Design the shaft of a 32 N m servo motor, of which each robot arm has three, so 3,000 a year. Measured rearward from the motor's mounting face, it carries these parts:

- a drive gear, 22 mm bore, from −61 to −33 mm, with a 6 × 25 mm key
- a lip seal for 25 mm, from −4 to 3
- ball bearings 25 × 52 × 15, at 12 to 27 and 177 to 192
- the rotor, 32 mm bore, from 44 to 154
- a brake hub, 20 mm bore, from 201 to 222, with a 6 × 20 mm key
- a resolver rotor, 10 mm bore, from 240 to 256

Peak torque is 80 N m, the brake holds 40 N m, and the gear's teeth push sideways with up to 3.4 kN. It runs at up to 3,900 rpm, with gear oil in front of the seal.

Everything has to slide on from one end or the other, so the shaft is thickest in the middle and steps down both ways: 32, 25 and 22 mm to the front, 32, 25, 20 and 10 mm to the rear. The ends of the 32 mm length are the shoulders for both bearings.

The tooth force acts 66.5 mm in front of the front bearing's middle: 3.4 kN × 66.5 mm = 226 N m, or 147 MPa in 25 mm. Beside the front key, 80 N m gives about 64 MPa in shear. 42CrMo4 takes both, but not with a sharp inner corner behind the front bearing. There 141 MPa reverses with every turn, and a sharp corner can treble that, to about what the steel bears in the long run. So the corner has a radius of 0.6 mm, which raises the stress only about 2.3 times, to some 320 MPa; the bearing's own corner of 1 mm clears it.

It is turned, the key seats are milled, and all seats are ground in one holding so that they run true to each other. The seal's lip runs at π × 25 mm × 3,900 rpm = 5.1 m/s. Above 4 m/s it needs a shaft of 55 HRC, and quenched and tempered 42CrMo4 has only about 30: the lip would wear a groove and let oil into the motor. So the shaft is induction-hardened to 55 HRC under the seal, from −6 to 5 mm, before it is ground, and there the wheel plunges straight in, as a spiral would pump oil past the lip. The gear and hub seats are 0.03 mm oversize, so the fit carries the torque and the keys do not hammer. The gear's seat is 0.5 mm shorter than the gear, so a washer on the M6 end thread clamps the gear itself.

The part in FreeCAD (millimetres):

```python
"""Large motor shaft."""

import FreeCAD as App
import Part
from FreeCAD import Vector

LEAD = 0.5  # lead-in chamfer of bores, spigots and shaft ends
HUB_FIT = 0.03  # gears are shrunk on their shafts: the fit bears twice the peak torque, so that the key never hammers


def revolved(profile):
    """Revolves a profile of (radius, level) about the z axis."""
    points = [Vector(r, 0, level) for r, level in profile]
    face = Part.Face(Part.makePolygon(points + points[:1]))
    return face.revolve(Vector(0, 0, 0), Vector(0, 0, 1), 360)


def stepped(steps):
    """The profile of a row of (diameter, from, to), with a chamfer on each edge that stands out."""
    points = []
    for k, (d, start, end) in enumerate(steps):
        if k == 0 or d > steps[k - 1][0]:
            points += [(d / 2 - LEAD, start), (d / 2, start + LEAD)]
        else:
            points.append((d / 2, start))
        if k == len(steps) - 1 or d > steps[k + 1][0]:
            points += [(d / 2, end - LEAD), (d / 2 - LEAD, end)]
        else:
            points.append((d / 2, end))
    return points


def key_seat(width, depth, length, shaft, middle):
    """The cutter for a DIN 6885 A key, on the +x side of a shaft along z."""
    floor, r = shaft / 2 - depth, width / 2
    low, high = middle - (length - width) / 2, middle + (length - width) / 2
    a, b = Vector(floor, r, low), Vector(floor, r, high)
    c, d = Vector(floor, -r, high), Vector(floor, -r, low)
    outline = Part.Wire([
        Part.LineSegment(a, b).toShape(),
        Part.Arc(b, Vector(floor, 0, high + r), c).toShape(),
        Part.LineSegment(c, d).toShape(),
        Part.Arc(d, Vector(floor, 0, low - r), a).toShape(),
    ])
    return Part.Face(outline).extrude(Vector(depth + 0.5, 0, 0))


flange, housing, shield = 30, 150, 18
bearing = (25, 52, 15)
rotor_seat, end = 32, 22
brake, brake_seat = (116, 42), 20
SHAFT_SHOULDER, REGISTER = -33, 3  # where the pinion stops; length of the spigots in the housing
RESOLVER = (44, 16)
RESOLVER_SEAT = 10
CUP_RECESS = 6
BRAKE_SPIGOT = 2
HUB_GAP = 1
HUB_SHOULDER = BRAKE_SPIGOT + HUB_GAP  # holds the brake hub off the shield
BEARING_CORNER = 0.6  # radius of the inner corner behind the front bearing, whose own corner is 1

# Where the housing and the end shield end
housing_end = flange + housing
shield_end = housing_end + shield

front_bearing_end = flange + REGISTER - CUP_RECESS
end_key_middle = SHAFT_SHOULDER - 28 / 2
brake_key_middle = shield_end + 14

journal, rear, brake_top = bearing[0] + 0.01, housing_end - REGISTER, shield_end + brake[1]
hub = shield_end + HUB_SHOULDER
bottom = 2 * end_key_middle - SHAFT_SHOULDER + 0.5
shaft_rows = [
    (end + HUB_FIT, bottom, SHAFT_SHOULDER),
    (journal, SHAFT_SHOULDER, front_bearing_end),
    (rotor_seat + 0.04, front_bearing_end, rear),
    (journal, rear, hub),
    (brake_seat + HUB_FIT, hub, brake_top),
    (RESOLVER_SEAT + 0.02, brake_top, brake_top + RESOLVER[1]),
]

# from -6 to 5, under the seal, it is induction-hardened to 55 HRC and plunge-ground
shaft = revolved(stepped(shaft_rows) + [(0, brake_top + RESOLVER[1]), (0, bottom)])
shoulder = [e for e in shaft.Edges
            if isinstance(e.Curve, Part.Circle)
            and abs(e.CenterOfMass.z - front_bearing_end) < 1e-3
            and abs(e.Curve.Radius - journal / 2) < 1e-3]
shaft = shaft.makeFillet(BEARING_CORNER, shoulder)

shaft = shaft.cut(key_seat(6, 3.5, 20, brake_seat, brake_key_middle))
shaft = shaft.cut(key_seat(6, 3.5, 25, end, end_key_middle))

# end screw: M6, 14 deep, with the tap drill two pitches deeper
d, pitch, depth = 6, 1, 14
r = (d - pitch) / 2
drilled = depth + 2 * pitch
end_screw = revolved([
    (0, bottom),
    (d / 2, bottom),
    (d / 2, bottom + depth),
    (r, bottom + depth),
    (r, bottom + drilled),
    (0, bottom + drilled + 0.6 * r),
])
shaft = shaft.cut(end_screw)

result = shaft
Part.show(result)
```
